This link joins shoulder and elbow of a 10 kg robot. Datum: shoulder axis; z along the arm, x forward, y left, in mm.

- Shoulder: a reducer on the left, spigot 128, seat at y = 72, six M12 screws on a 98 circle. Its 160 body starts at y = 78. Peak torque 1,000 N m.
- Elbow, z = 730: two 32005 bearings (47 outside) with 4.5 lip seals, between jaws 70 apart. A drive rod loads it with up to 14 kN along the arm.
- End stops: a 50 buffer strikes the back at y 77, z 144 (190 J), a 40 one the front at y 30, z 276 (135 J).
- A crank on the right stops against two M8 buffers, back to back at y −66, z 172. An M12 switch at z 134 watches it.
- Cables with 17 mm plugs enter at the root and leave behind, below the elbow. They need an M5 clip screw and an M4 earth screw at the root, a cover on two M4 screws where they leave, and a screwed clip above it.
- Shoulder travel: −94 to 146 degrees from upright, forward positive. One degree past either end, a fixed switch at y 94 senses one of two M12 steel studs in the hub's rim. With the arm upright, a 9 pin through the rim, 109 from the axis, sets zero. The fixed cheek beside the hub starts at y 107.
- At most 22 kg. 800 a year.

The mass limit rules out iron: this shape weighs about 12 kg in aluminium and would be near 32 in iron. I sand-cast it in A356, hollow, and machine the two joints.

Near the root the section is 118 x 130 with walls of 11 to 12. The peak 1,000 N m makes only about 6 MPa there, so stiffness and sound casting set the walls, not strength. Where the rear buffer strikes, the wall grows to 18.

The core is held at the open root and at a 32 x 58 window in the back. The same two openings let the cables and their plugs through. From 28 above the window the neck is solid, and it narrows to 58, so that it enters the elbow's jaws. The head is 64 wide, which leaves 3 each side.

The hub on the left is 244 across and surrounds the reducer. Its M12 threads engage over 20 mm. A cast lug on the right carries both crank buffers in one through thread.

CAD program (build123d, mm):

```python
"""Lower arm."""

import math
from collections import namedtuple
from functools import cache
from build123d import *

SHOULDER_X, SHOULDER_Z = 50, 525
ARM_LENGTH = 730
SHOULDER_RANGE = (-94, 146)
OVERRUN = 1  # degrees past either end of the range, where a switch trips and a buffer is met
UP = Plane.XY
LEFT = Plane((0, 0, 0), (1, 0, 0), (0, 1, 0))
RIGHT = Plane((0, 0, 0), (1, 0, 0), (0, -1, 0))
FRONT = Plane((0, 0, 0), (0, 1, 0), (1, 0, 0))
BACK = Plane((0, 0, 0), (0, -1, 0), (-1, 0, 0))
STOCK = 3
PLAY, WIDE_PLAY = 0.04, 0.14  # off a sliding shaft or pilot; off a milled pilot over 100
TIGHT = 0.03
LEAD_IN = 0.5
PITCH = {3: 0.5, 4: 0.7, 5: 0.8, 6: 1, 8: 1.25, 10: 1.5, 12: 1.75}
CLEAR = {3: 3.4, 4: 4.5, 5: 5.5, 6: 6.6, 8: 9, 10: 11, 12: 13.5}
CENTRE = [(0, 0)]
Round = namedtuple("Round", "start outside inside edge", defaults=((), LEAD_IN))
Cut = namedtuple("Cut", "name kind d top bottom at core pitch", defaults=(CENTRE, 0, None))


def polar(radius, angle, centre=(0, 0)):
    return centre[0] + radius * math.cos(math.radians(angle)), centre[1] + radius * math.sin(math.radians(angle))


def ring(pcd, count, first=0, centre=(0, 0)):
    return [polar(pcd / 2, first + 360 * k / count, centre) for k in range(count)]


def corners(dx, dy, centre=(0, 0)):
    return [(centre[0] + i * dx / 2, centre[1] + j * dy / 2) for i, j in ((1, 1), (-1, 1), (-1, -1), (1, -1))]


def oblong(width, height, radius, centre=(0, 0)):
    """The corner circles of a rounded rectangle."""
    return [(x, y, radius) for x, y in corners(width - 2 * radius, height - 2 * radius, centre)]


def outward(a, b):
    """The angle of the normal to the straight that a hull has between two of its circles."""
    return math.degrees(math.atan2(b[1] - a[1], b[0] - a[0]) - math.acos((a[2] - b[2]) / math.dist(a[:2], b[:2])))


Buffer = namedtuple("Buffer", "d height stud length")
REAR_BUFFER = Buffer(50, 25, 10, 20)
DATUM = 9
Reducer = namedtuple("Reducer", "case output input case_screws output_screws")
SHOULDER_REDUCER = Reducer(Round(78, [(160 - WIDE_PLAY, 122), (190, 134)], [(128, 91.9), (142, 114.1), (128, 134)]),
                           Round(72, [(128 - WIDE_PLAY, 92), (142 - WIDE_PLAY, 114), (128 - WIDE_PLAY, 135)], [(0, 84), (32.1, 91.9), (44.1, 114.1), (32.1, 135)]),
                           Round(86, [(32, 92), (44, 114), (32, 136), (25 - PLAY, 177), (25, 189)]), ring(175, 12, 15), ring(98, 6))
HUB_R, HUB_BOSS_R = 122, 95
MOTOR_LINE = -95  # degrees from x towards z; the datum holes lie to either side of this line
DATUM_R, DOWEL_SPREAD = 109, 55
SHOULDER_AXIS = Pos(SHOULDER_X, 0, SHOULDER_Z)
SHOULDER_ENDS = (SHOULDER_RANGE[0] - OVERRUN, SHOULDER_RANGE[1] + OVERRUN)
REAR_STRIKE = (-42, 77, 144)
SWITCH_LINE = 222
SHOULDER_SWITCH = Plane(SHOULDER_AXIS * Pos(0, 94, 0) * Rot(0, 90 - SWITCH_LINE, 0))
HUB_IN, HUB_SEAT, HUB_STEP, HUB_OUT = 52, 72, 80, 104
HEAD_R, HEAD_HALF, HEAD_CONE, HEAD_CORE = 40, 32, 27, 34  # a lip seal lies between each cone and the head's face
ARM_ROWS = [(20, -42, 76, 56, 102), (120, -42, 76, -28, 102), (588, -29, 55, -49, 85), (622, -29, 50, -29, 29), (ARM_LENGTH, -29, 36, -28, 28)]  # z, back, front, right, left
ARM_ROOM = [(10, -31, 65, -17, 48), (104, -31, 65, -17, 48), (140, -31, 64, -17, 90), (578, -18, 44, -37, 74), (596, -18, 36, -20, 50)]  # the neck above it is solid
ARM_SLOPE = math.degrees(math.atan2(ARM_ROWS[2][1] - ARM_ROWS[1][1], ARM_ROWS[2][0] - ARM_ROWS[1][0]))
ARM_BACK = Plane(Pos(ARM_ROWS[2][1], 0, ARM_ROWS[2][0]) * Rot(0, ARM_SLOPE, 0) * BACK.location * Pos(-22, -50))  # at the middle of the cover
ARM_WINDOW = oblong(32, 58, 14, (-22, 539))  # the plugs pass it
ARM_COVER_SCREWS = [(-24, 9), (24, 9)]
NECK_CLIP, NECK_EAR = (-56, 646), (22, 32)
ROOT_CLIP, ROOT_EARTH, ROOT_CLIP_X = (-8, 62), (8, 62), 28
LUG_AT, LUG_HALF = (-66, 172), 12  # the lug whose two buffers the crank's horns meet
LINK_STOPS = [FRONT.shift_origin((0, *LUG_AT)).offset(LUG_HALF), BACK.shift_origin((0, *LUG_AT)).offset(LUG_HALF)]
LINK_SWITCH, LINK_SWITCH_SEAT = (0, 134), 27
STUDS = [Plane(Pos(0, SHOULDER_SWITCH.origin.Y, 0) * Rot(0, 90 - SWITCH_LINE - lean + way * 3, 0)) for lean, way in zip(SHOULDER_ENDS, (1, -1))]
PIVOT = (25, 47, 15)  # tapered roller bearing 32005
PIN_WAY = 42  # between the elbow's cups; a spacer's collar centres it there until the pin is in
HEAD_LAND = HEAD_CONE - PIVOT[2]
HUB_CUTS = [Cut("reducer room", "bore", 164, HUB_OUT + 1, HUB_SEAT + 4, core=154),
            Cut("room floor", "bore", 140, HUB_STEP + 1, HUB_SEAT + 4),
            Cut("reducer pilot", "seat", 128, HUB_SEAT + 4, HUB_SEAT)]
HUB_THREADS = Cut("reducer threads", "tap", 12, HUB_SEAT, HUB_IN - 10, SHOULDER_REDUCER.output_screws)


def head_cuts(z):
    return [Cut("head face", "bore", 84, HEAD_HALF + STOCK + 1, HEAD_HALF, [(0, z)], PIN_WAY),
            Cut("bearing and seal seat", "seat", PIVOT[1] - TIGHT, HEAD_HALF, HEAD_LAND, [(0, z)], PIN_WAY)]


ARM_CUTS = [
    (RIGHT, [Cut("switch nut seat", "spot", 24, LINK_SWITCH_SEAT + 3, LINK_SWITCH_SEAT, [LINK_SWITCH]),
             Cut("shaft way", "bore", PIN_WAY, HEAD_HALF + STOCK + 1, -HEAD_HALF - STOCK - 1, [(0, ARM_LENGTH)], HEAD_CORE), *head_cuts(ARM_LENGTH)]),
    (LEFT, [*HUB_CUTS, *head_cuts(-ARM_LENGTH)])]
ARM_DATUMS = [polar(DATUM_R, MOTOR_LINE + side * DOWEL_SPREAD) for side in (1, -1)]
ARM_JIG = [(RIGHT, [Cut("datum holes", "ream", DATUM, 2 - HUB_STEP, -HUB_OUT - 1, ARM_DATUMS), Cut("clip hole", "drill", CLEAR[6], 1 - NECK_EAR[0], -NECK_EAR[1], [NECK_CLIP])])]
ARM_THREADS = [(LEFT, [HUB_THREADS]), (RIGHT, [Cut("switch thread", "tap", 12, LINK_SWITCH_SEAT, 14, [LINK_SWITCH], pitch=1)]),
               (BACK, [Cut("clip thread", "tap", 5, -ROOT_CLIP_X, -ROOT_CLIP_X - 11, [ROOT_CLIP]), Cut("earth thread", "tap", 4, -ROOT_CLIP_X, -ROOT_CLIP_X - 10, [ROOT_EARTH]),
                       Cut("nipple thread", "tap", 6, HEAD_R, PIN_WAY / 2 + 1, [(0, ARM_LENGTH)])]),
               (ARM_BACK, [Cut("cover threads", "tap", 4, 0, -8, ARM_COVER_SCREWS)]),
               (LINK_STOPS[0], [Cut("buffer thread", "tap", 8, 0, -2 * LUG_HALF - 3)]),
               *[(plane, [Cut("stud thread", "tap", 12, HUB_R, HUB_R - 13.5)]) for plane in STUDS]]


def hull(plane, circles):
    """A sketch: the taut outline round circles (x, y, radius), listed anticlockwise. A negative radius presses in from outside."""
    with BuildSketch(plane) as sketch:
        if len(circles) == 1:
            with Locations(circles[0][:2]):
                Circle(circles[0][2])
        else:
            pairs = list(zip(circles, circles[1:] + circles[:1]))
            normals = [outward(a, b) for a, b in pairs]
            with BuildLine():
                for k, (a, b) in enumerate(pairs):
                    come, turn = normals[k - 1], (normals[k] - normals[k - 1]) % math.copysign(360, a[2])
                    ThreePointArc(*(polar(a[2], come + turn * part, a) for part in (0, 0.5, 1)))
                    Line(polar(a[2], normals[k], a), polar(b[2], normals[k], b))
            make_face()
    return sketch.sketch


def outline(plane, points, radius=0):
    """A sketch: a polygon with rounded corners."""
    with BuildSketch(plane) as sketch:
        Polygon(*points, align=None)
        if radius:
            fillet(sketch.vertices(), radius)
    return sketch.sketch


def pad(plane, circles, z0, z1, draft=0, edge=0, mode=Mode.ADD):
    """Extrudes a hull from z0 to z1, narrowing by the draft, with its far edge rounded."""
    with BuildPart() as part:
        extrude(hull(plane.offset(z0), circles), z1 - z0)
        if draft:
            sides = [face for face in part.faces() if abs(face.normal_at().dot(plane.z_dir)) < 0.5]
            add(part.solid().draft(sides, plane.offset(z0), math.copysign(draft, z1 - z0)), mode=Mode.REPLACE)
        if edge:
            fillet([e for e in part.edges() if abs(plane.to_local_coords(e @ 0.5).Z - z1) < 0.01], edge)
    add(part.part, mode=mode)


def block(plane, low, high, mode=Mode.ADD):
    with Locations(plane.location * Pos(*low)):
        Box(*(b - a for a, b in zip(low, high)), align=Align.MIN, mode=mode)


def spun(plane, points, mode=Mode.ADD):
    """Revolves (radius, z) or (radius, z, corner radius) points about the plane's normal."""
    with BuildSketch(Plane(plane.origin, plane.x_dir, -plane.y_dir)) as section:
        Polygon(*[p[:2] for p in points], align=None)
        for r, z, radius in (p for p in points if len(p) == 3):
            fillet(section.vertices().sort_by_distance((r, z, 0))[0], radius)
    revolve(section.sketch, Axis(plane.origin, plane.z_dir), mode=mode)


def spun_across(plane, points, pull):
    """A round body whose axis lies in the mould's parting: from there both ends fall away by 1.2 degrees."""
    reach, low, high = max(p[0] for p in points) + 1, min(p[1] for p in points), max(p[1] for p in points)
    fall = reach * math.tan(math.radians(1.2))
    ends = [(0, low), (reach, low + fall), (reach, high - fall), (0, high), (-reach, high - fall), (-reach, low + fall)]
    with BuildPart() as part:
        spun(plane, points)
        extrude(outline(Plane(plane.origin, pull.z_dir, pull.z_dir.cross(plane.z_dir)), ends), reach, both=True, mode=Mode.INTERSECT)
    add(part.part)


def machine(setups):
    """Takes the machined features off, side by side."""
    for plane, cuts in setups:
        for cut in cuts:
            r = cut.d / 2
            if cut.kind == "face":
                block(plane, (*cut.at[0], cut.bottom), (*cut.at[1], cut.top + 1), Mode.SUBTRACT)
                continue
            if cut.kind in ("land", "side"):
                pad(plane, cut.at, cut.bottom, cut.top, mode=Mode.SUBTRACT)
                continue
            points = [(0, cut.top), (r, cut.top), (r, cut.bottom), (0, cut.bottom)]
            if cut.kind in ("seat", "mouth"):
                points[1:2] = [(r + LEAD_IN, cut.top), (r, cut.top - LEAD_IN)]
            if cut.kind == "tap":
                pitch = cut.pitch or PITCH[cut.d]
                core, floor = r - pitch / 2, cut.bottom - 2 * pitch
                points[3:] = [(core, cut.bottom), (core, floor), (0, floor - 0.36 * core)]
            if cut.kind == "spigot":
                points = [(r, cut.top), (cut.core / 2, cut.top), (cut.core / 2, cut.bottom), (r, cut.bottom)]
            with BuildPart(mode=Mode.PRIVATE) as tool:
                spun(UP, points)
            add([tool.part.moved(plane.location * Pos(x, y)) for x, y in cut.at], mode=Mode.SUBTRACT)


def box_loft(rows, radius, mode=Mode.ADD):
    """Lofts box sections (z, x0, x1, y0, y1) whose sides lean in from x = 0 by 2.2 degrees of draft."""
    slope, sections = math.tan(math.radians(2.2)), []
    for z, x0, x1, y0, y1 in rows:
        with BuildSketch(UP.offset(z)) as section:
            Polygon((0, y0), (x1, y0 + slope * x1), (x1, y1 - slope * x1), (0, y1), (x0, y1 + slope * x0), (x0, y0 - slope * x0), align=None)
            fillet([v for v in section.vertices() if abs(v.X) > 1], radius)
        sections.append(section.sketch)
    loft(sections, ruled=True, mode=mode)


def root_lug(mode=Mode.ADD):
    """Stands out of the arm's open root, so that its harness clip and earth wire are screwed on from behind"""
    pad(BACK, [(*ROOT_EARTH, 10), (-60, ROOT_CLIP[1], 14)], -ROOT_CLIP_X, -ROOT_CLIP_X - 16, mode=mode)


@cache
def arm_room():
    with BuildPart() as room:
        box_loft(ARM_ROOM, 8)
        pad(BACK, ARM_WINDOW, 10, 42)
        root_lug(Mode.SUBTRACT)
        x, y, z = REAR_STRIKE
        pad(BACK, [(-y, z, REAR_BUFFER.d / 2 + 8)], -x, -x - 18, 3, 4, Mode.SUBTRACT)  # the wall is thicker where the rear buffer meets it
    return room.part


@cache
def arm_skin():
    with BuildPart() as part:
        box_loft(ARM_ROWS, 13)
        spun_across(LEFT, [(0, HUB_IN - 1), (HUB_BOSS_R - 11, HUB_IN - 1), (HUB_BOSS_R, HUB_IN + 4, 7), (HUB_BOSS_R, HUB_STEP + 9), (0, HUB_STEP + 9)], BACK)
        spun_across(LEFT, [(0, HUB_STEP - 1), (HUB_R - 18, HUB_STEP - 1), (HUB_R, HUB_STEP + 6, 9), (HUB_R, HUB_OUT - 3, 4), (HUB_R - 7, HUB_OUT + 4), (0, HUB_OUT + 4)], BACK)
        spun(LEFT, [(0, HUB_STEP), (78, HUB_STEP), (79, HUB_OUT), (HUB_R, HUB_OUT), (HUB_R, HUB_OUT + 5), (0, HUB_OUT + 5)], Mode.SUBTRACT)
        root_lug()
        for plinth, lug in ((62, LUG_HALF), (-28, -LUG_HALF)):
            pad(FRONT, oblong(36, 60, 8, (-28, LUG_AT[1] + 8)), 0, plinth, 2, 5)
            pad(FRONT, [(*LUG_AT, 19), (-36, LUG_AT[1] + 6, 25)], 0, lug, 2)
        pad(BACK, oblong(NECK_EAR[1] - NECK_EAR[0], 26, 3, (-sum(NECK_EAR) / 2, NECK_CLIP[1])), 0, 9 - NECK_CLIP[0], 1)
        half = HEAD_HALF + STOCK
        spun_across(LEFT.shift_origin((0, 0, ARM_LENGTH)), [(0, -half), (HEAD_R, -half, 3), (HEAD_R, half, 3), (0, half)], BACK)
        fillet(part.edges(Select.NEW), 5)
    return part.part


casting = arm_skin()
setups = ARM_JIG + ARM_CUTS + ARM_THREADS
room = arm_room()

with BuildPart() as part:
    add(casting)
    if room:
        add(room, mode=Mode.SUBTRACT)
    machine(setups)

result = part.part
```
